A crawler's folding support foot swings on a 40 mm pin held between two of these cheeks, which stand 94 mm apart inside. Taking that pin as the datum, the cheeks join a 120 mm square frame tube that runs parallel to it, centred 130 mm behind and 15 mm above. They also hold the 25 mm base pin of the foot's cylinder, 60 mm in front and 262 mm above. With the foot on the ground, the cylinder pushes with up to 53 kN toward a point 540 mm in front of the datum and 230 mm below it. Mud and rain reach every joint. The yearly need is 100.

The cylinder tries to tear its pin up and back while the foot's pin is driven forward, so both holes belong in one plate. I cut it from 12 mm S355 by laser.

Each cheek takes half of 53 kN at the upper pin: 26.5 kN on 25 × 12 mm is 88 N/mm² of bearing pressure. The eye has a 32 mm radius, and its net width of 39 mm sees 57 N/mm². Round the lower pin the radius is 46 mm.

The plate lies against the tube's full 120 mm front face and hooks over its top as far as the middle. The weld therefore runs round a corner and resists the cylinder's tipping moment better than one upright seam.

Welding pulls the pair out of line, so both holes are reamed through the two cheeks together afterwards. The model shows them finished at 25 and 40 mm; the laser cuts them at 24 and 39 mm, to leave the reamer its stock. Paint follows with the frame.

The model, in CadQuery:

```python
"""Foot cheek."""

import math
import cadquery as cq

PIN = 25
PIVOT = 40
LUG_T = 12
LUG_R = 30
BOSS_R = 46
HEAVY_TUBE = (120, 120, 6)
FOOT_BASE_PIN = (-60, 262)
STUB_Y = 130
STUB_Z = 15


def way(a, b):
    """The angle at which a line laid anticlockwise from circle a to circle b (x, y, radius) touches them both."""
    return math.atan2(b[1] - a[1], b[0] - a[0]) - math.acos((a[2] - b[2]) / math.dist(a[:2], b[:2]))


def rim(circle, angle):
    """The point of a circle (x, y, radius) at an angle."""
    x, y, r = circle
    return (x + r * math.cos(angle), y + r * math.sin(angle))


face, top = STUB_Y - HEAVY_TUBE[0] / 2, STUB_Z + HEAVY_TUBE[0] / 2
boss = (0, 0, BOSS_R)
lug = (*FOOT_BASE_PIN, LUG_R + 2)
under = way(boss, (face, top - HEAVY_TUBE[0], 0))
over = way((STUB_Y, top + 25, 0), lug)
back = way(lug, boss)

result = (
    cq.Workplane("YZ")
    .moveTo(*rim(boss, back))
    .threePointArc(rim(boss, (back + under) / 2), rim(boss, under))
    .lineTo(face, top - HEAVY_TUBE[0])
    .lineTo(face, top)
    .lineTo(STUB_Y, top)
    .lineTo(STUB_Y, top + 25)
    .lineTo(*rim(lug, over))
    .threePointArc(rim(lug, (over + back + math.tau) / 2), rim(lug, back))
    .close()
    .moveTo(0, 0)
    .circle(PIVOT / 2)
    .moveTo(*FOOT_BASE_PIN)
    .circle(PIN / 2)
    .extrude(LUG_T / 2, both=True)
)
```
